A warning lamp on a mower's right side needs a window that closes the body over it. From an origin on the lawn under the drive axle, with x forward, y left and z up, the sealed lamp is 98 x 15 mm, centred at (150, -145.5), and its top is at z 250. It stands on a deck at z 241, which runs flat under the gap from its rear end to x 236 and then drops away. Its two ears, 2 mm thick with 4.6 mm holes at x 95 and 205, are to be clamped to the deck by screws from below, which reach 10.5 mm above the ears.

The gap in the body is about 15 mm wide from x 55 to 140, then widens and turns outward to x 268, y -186. The surface round it falls from about z 277 at the rear to z 250 in front. Light must get through, and sun, rain and knocks must not harm it. Annual quantity: 10,000.

Polycarbonate lets the light through and takes knocks that would crack acrylic. It must be a UV-stabilised grade, because plain polycarbonate yellows and turns brittle in the sun. I tint it dark, so that the lamp disappears when it is off.

The window is a 3 mm shell whose outside continues the body's surface. At the deck's height its outline lies 0.4 mm inside the gap's, as its half of a 0.8 mm seam. From there its edge leans in by 0.6° of draft, so that at the surface it is 0.5 mm inside in front and 0.8 mm at the rear. The lamp is sealed by itself, so the window needs no gasket and rain may run through the seam.

Two bosses, 8.4 mm across, hang from the shell down to z 243, the top of the lamp's ears. Each screw then clamps deck, ear and window together, and none shows from above. The pilot holes are cored up into the wall's thickness, so that no boss is a solid lump. Its ring is still about 3 mm thick where it meets the 3 mm wall, though, and above some 60% of the wall, or 1.8 mm, a sink mark is likely on the visible side. The outside therefore needs a fine grain to hide it. The gate is at the narrow rear end.

On its bosses alone, the window's ends would be too weak for knocks. The rear end reaches 35 mm past its boss and is 13 mm wide, so a push of 50 N there would stress it to 50 x 35 / (13 x 3² / 6) = 90 MPa. The front end, 59 mm past its boss and 33 mm wide, would come to 60 MPa, and polycarbonate yields at about 60. So a hollow foot, 8.4 mm across, hangs under the rear end at x 62, and a rib hangs across the front end at x 232. Both end at z 241.3: the bosses seat first, and under a push the deck takes the load.

The foot is a tube because a plain rib there, 33 mm high and tapering from 1.8 to 1.1 mm, could buckle. The front rib is at most 15 mm high, and stops 4 mm short of the gap's outer side, clear of the radius at the deck's edge. Foot and rib are no more than about 1.8 mm thick where they meet the wall, to keep sink marks down. Between foot and boss, 33 mm apart, the push now comes to at most 50 x 33 / 4 / (13 x 3² / 6) = 21 MPa. On the front corner, 35 mm past the rib, it comes to about 50 x 35 / (33 x 3² / 6) = 35 MPa.

The model, in FreeCAD:

```python
"""Right light."""

import math
import FreeCAD as App
import Part
from FreeCAD import Vector

FINE_DRAFT = 0.6
WALL = 3
SEAM = 0.8
BODY_CAGE = [
    [(-214, 28, 40), (-254, 36, 106), (-258, 36, 142), (-247, 33, 164), (-246, 32, 195), (-244, 31, 225), (-228, 29, 233), (-205, 26, 244), (-175, 14, 255), (-140, 0, 265)],
    [(-209, 85, 40), (-248, 105, 105), (-252, 105, 142), (-241, 96, 164), (-240, 92, 195), (-238, 89, 225), (-223, 83, 233), (-203, 72, 244), (-173, 36, 255), (-137, 0, 265)],
    [(-200, 125, 40), (-237, 152, 103), (-241, 152, 142), (-234, 140, 164), (-233, 133, 195), (-231, 128, 224), (-218, 120, 233), (-199, 103, 244), (-169, 51, 256), (-134, 0, 266)],
    [(-194, 152, 40), (-228, 175, 99), (-232, 176, 142), (-225, 161, 164), (-223, 153, 195), (-221, 148, 226), (-206, 144, 237), (-190, 125, 247), (-162, 62, 258), (-130, 0, 267)],
    [(-182, 200, 40), (-198, 214, 88), (-201, 216, 142), (-192, 195, 165), (-190, 188, 198), (-184, 180, 236), (-176, 167, 248), (-168, 143, 252), (-145, 72, 262), (-120, 0, 268)],
    [(-138, 246, 40), (-142, 255, 82), (-143, 258, 143), (-139, 235, 166), (-136, 229, 203), (-134, 217, 251), (-134, 190, 265), (-130, 148, 262), (-115, 76, 268), (-100, 0, 271)],
    [(-68, 280, 40), (-68, 282, 80), (-68, 281, 146), (-68, 275, 170), (-68, 271, 225), (-68, 260, 279), (-68, 203, 295), (-68, 153, 273), (-68, 76, 275), (-68, 0, 275)],
    [(-4, 291, 40), (-4, 290, 78), (-4, 281, 150), (-4, 275, 175), (-4, 271, 228), (-4, 264, 282), (-4, 204, 300), (-4, 157, 277), (-4, 74, 278), (-4, 0, 278)],
    [(62, 295, 40), (62, 294, 77), (62, 279, 153), (62, 272, 178), (62, 268, 230), (62, 261, 280), (62, 203, 295), (62, 158, 277), (62, 72, 279), (62, 0, 279)],
    [(135, 295, 40), (135, 294, 76), (138, 277, 156), (140, 249, 176), (140, 244, 225), (140, 233, 266), (140, 196, 275), (140, 156, 272), (140, 71, 276), (140, 0, 276)],
    [(185, 294, 40), (185, 293, 75), (205, 277, 154), (190, 231, 179), (200, 222, 222), (198, 211, 257), (196, 182, 263), (195, 146, 266), (195, 70, 270), (195, 0, 270)],
    [(212, 293, 40), (212, 292, 74), (246, 277, 151), (215, 231, 178), (232, 212, 224), (230, 199, 252), (230, 170, 257), (230, 138, 261), (230, 70, 266), (230, 0, 266)],
    [(236, 293, 40), (236, 292, 74), (262, 285, 147), (250, 257, 166), (268, 250, 202), (270, 209, 243), (270, 172, 250), (270, 135, 255), (270, 70, 261), (270, 0, 261)],
    [(320, 290, 40), (320, 289, 72), (320, 284, 146), (318, 256, 162), (318, 250, 199), (318, 207, 234), (318, 168, 242), (318, 130, 248), (318, 68, 254), (318, 0, 254)],
    [(386, 284, 40), (386, 283, 70), (379, 277, 145), (373, 250, 158), (369, 244, 194), (360, 200, 223), (353, 161, 233), (349, 125, 240), (345, 63, 248), (340, 0, 250)],
    [(432, 266, 40), (431, 265, 69), (417, 262, 144), (408, 237, 156), (403, 231, 191), (389, 190, 215), (379, 153, 227), (372, 118, 235), (365, 57, 243), (350, 0, 248)],
    [(470, 237, 40), (469, 236, 68), (450, 232, 143), (438, 210, 155), (434, 206, 189), (413, 172, 208), (399, 139, 221), (388, 106, 230), (376, 49, 240), (356, 0, 246)],
    [(498, 194, 40), (497, 194, 67), (476, 183, 142), (463, 169, 154), (459, 166, 188), (434, 141, 204), (416, 116, 217), (402, 88, 227), (384, 39, 238), (360, 0, 245)],
    [(513, 122, 40), (512, 122, 66), (493, 112, 141), (479, 105, 154), (476, 103, 188), (448, 90, 205), (428, 74, 218), (410, 56, 228), (390, 24, 237), (363, 0, 244)],
    [(520, 40, 40), (519, 40, 66), (498, 38, 141), (485, 36, 154), (482, 35, 188), (452, 30, 207), (431, 25, 218), (414, 19, 227), (393, 9, 236), (366, 0, 243)],
]
BODY_BLENDS = [(0, 0.1), (0.05, 0.08), (0.22, 0.08), (0.05, 0.2), (0.15, 0.15), (0.15, 0.2), (0.25, 0.2), (0.15, 0.3), (0.3, 0)]
BODY_SOFT = [0] * 12 + [0.2, 0.6, 1, 1, 1, 1, 1, 1]
DECK_Z = 241  # the sunken deck under hood, cover and nose
LIGHT_OUTER = [(55, 154), (189, 154, 25), (231, 196)]
LIGHT_INNER = [(55, 139), (140, 140), (218, 131, 22), (268, 186)]
PILOT = 3.3
BOSS = 8.4
LIGHT_SCREWS = [(95, 145.5), (205, 145.5)]
LAMP_EAR = 2
FOOT_Z = DECK_Z + 0.3  # the window's ends come to rest on the deck under a push
LIGHT_FOOT, FOOT_BORE = (62, 146.5, FOOT_Z), 6.1  # the bore leaves a ring of 1.8 at the wall
LIGHT_RIB = [(231.25, 149), (232.75, 149), (232.75, 192), (231.25, 192)]  # clear of the radius at the deck's edge


def outline(points, grow, z):
    """A closed wire at the height z through corners (x, y) or (x, y, radius), set out by grow."""
    spots = [Vector(p[0], p[1], z) for p in points]
    area = sum(a.x * b.y - a.y * b.x for a, b in zip(spots, spots[1:] + spots[:1]))
    hand = math.copysign(1, area)
    ends, arcs = [], []
    for k, corner in enumerate(points):
        come = (spots[k] - spots[k - 1]).normalize()
        go = (spots[(k + 1) % len(spots)] - spots[k]).normalize()
        turn = math.atan2(come.cross(go).z, come.dot(go))
        both = come + go
        tip = spots[k] + Vector(both.y, -both.x, 0) * (hand * grow / (1 + come.dot(go)))
        if len(corner) > 2:
            radius = max(corner[2] + grow * hand * math.copysign(1, turn), 0.4)
            leg = radius * math.tan(abs(turn) / 2)
            middle = tip + (go - come).normalize() * (radius / math.cos(turn / 2) - radius)
            ends.append((tip - come * leg, tip + go * leg))
            arcs.append([Part.Arc(ends[-1][0], middle, ends[-1][1]).toShape()])
        else:
            ends.append((tip, tip))
            arcs.append([])
    edges = []
    for k, arc in enumerate(arcs):
        edges += arc
        edges.append(Part.LineSegment(ends[k][1], ends[(k + 1) % len(ends)][0]).toShape())
    return Part.Wire(edges)


def prism(points, start, end, grow=0.0, lean=0.0):
    """The outline, set out by grow, drawn from start up to end; it narrows on the way by lean degrees."""
    top_grow = grow - (end - start) * math.tan(math.radians(lean))
    return Part.makeLoft([outline(points, grow, start), outline(points, top_grow, end)], True, True)


def peg(at, d, start, end, lean):
    """A round pin, d across at start, that narrows toward end by lean degrees."""
    long = end - start
    return Part.makeCone(d / 2, d / 2 - long * math.tan(math.radians(lean)), long, Vector(at[0], at[1], start))


def pilot(at, mouth, floor, d=PILOT):
    """A cored hole for a thread-forming screw."""
    return peg(at, d + 0.1, mouth - 0.5, floor, FINE_DRAFT)


def cage_points(cage, depth):
    """The cage, closed at both ends on the middle plane and moved inward by depth."""
    net = [[Vector(*p) for p in station] for station in cage]
    first = [Vector(p.x - 2 * (p.y == 0), 0, p.z) for p in net[0]]
    final = [Vector(p.x + 2 * (p.y == 0), 0, p.z) for p in net[-1]]
    net = [first, *net, final]
    moved = []
    for i, station in enumerate(net):
        before, after, row = net[max(i - 1, 0)], net[min(i + 1, len(net) - 1)], []
        for j, p in enumerate(station):
            k = min(j, len(station) - 2)
            along = (after[k] - before[k]).normalize()
            a, b = [along.cross(station[n + 1] - station[n]).normalize() for n in (max(j - 1, 0), k)]
            way = (a + b) * (1 / (1 + a.dot(b)))
            row.append(p + Vector(way.x, way.y * (p.y != 0), way.z * (j > 0)) * depth)
        moved.append(row)
    return moved


def patch(net):
    """A smooth face over a net of poles."""
    surface = Part.BezierSurface()
    surface.increase(len(net) - 1, len(net[0]) - 1)
    for u, row in enumerate(net, 1):
        for v, pole in enumerate(row, 1):
            surface.setPole(u, v, pole)
    return surface.toShape()


def mound(depth=0.0):
    """The body as a symmetric solid on a flat foot, skinned with smooth patches over its cage; with depth, what lies that far under its skin."""
    stations = []
    for row, melt in zip(cage_points(BODY_CAGE, depth), [BODY_SOFT[0], *BODY_SOFT, BODY_SOFT[-1]]):
        shares = [[s + (0.46 - s) * melt * (s > 0 and k > 3) for s in pair] for k, pair in enumerate(BODY_BLENDS)]
        flats = [(a + (b - a) * s, b + (a - b) * t) for a, b, (s, t) in zip(row, row[1:], shares)]
        bends = [(one[1], corner, other[0]) for one, corner, other in zip(flats, row[1:], flats[1:])]
        stations.append(flats + bends)
    faces, left, right, last = [], [], [], len(stations) - 2
    for i in range(1, last + 1):
        for span, (a, b, c) in enumerate(zip(*stations[i - 1:i + 2])):
            poles = [
                [p if i == 1 else (p + q) * 0.5 for p, q in zip(a, b)],
                list(b),
                [p if i == last else (p + q) * 0.5 for p, q in zip(c, b)],
            ]
            mirrored = [[Vector(p.x, -p.y, p.z) for p in row] for row in poles]
            for net, rim in ((poles[::-1], left), (mirrored, right)):
                faces.append(patch(net))
                if span == 0:
                    curve = Part.BezierCurve()
                    curve.setPoles([row[0] for row in net])
                    rim.append(curve.toShape())
    # once round the foot: forward on the left, back on the right
    foot = Part.Face(Part.Wire(left + right[::-1]))
    if foot.normalAt(0, 0).z > 0:
        foot.reverse()
    skin = Part.Compound(faces + [foot])
    skin.sewShape()
    return Part.Solid(skin.Shells[0])


def column(points, grow=0.0, z=DECK_Z, lean=FINE_DRAFT):
    """All that lies within a seam, seen from above: set out by grow at the height z, and narrowing upward."""
    return prism(points, 230, 360, grow + (z - 230) * math.tan(math.radians(lean)), lean)


def hung_pilot(at, form, bore=PILOT):
    """A pilot hole from a joint face up to the wall."""
    line = Part.makeLine(Vector(*at), Vector(at[0], at[1], 360))
    top = max(v.Z for v in line.common(form).Vertexes)
    return pilot(at, at[2], top - WALL / 2 + 0.3, bore)


def stalk(at, d=BOSS):
    """Rises from a joint face through the wall over it."""
    return peg(at, d, at[2], 312, -FINE_DRAFT)


def make_left_light():
    light_zone = column([*LIGHT_OUTER, *LIGHT_INNER[::-1]], -SEAM / 2)
    lens = light_zone.common(mound()).cut(mound(WALL))

    # bosses, foot and rib hang from the middle of the wall
    form = mound(WALL / 2)
    screws = [(x, y, DECK_Z + LAMP_EAR) for x, y in LIGHT_SCREWS]
    hung = [stalk(p) for p in screws]
    hung += [stalk(LIGHT_FOOT), prism(LIGHT_RIB, FOOT_Z, 312, 0, -FINE_DRAFT)]
    lens = lens.multiFuse([s.common(form) for s in hung]).removeSplitter()

    for p in screws:
        lens = lens.cut(hung_pilot(p, form))
    return lens.cut(hung_pilot(LIGHT_FOOT, form, FOOT_BORE))


result = make_left_light().mirror(Vector(0, 0, 0), Vector(0, 1, 0))
Part.show(result)
```
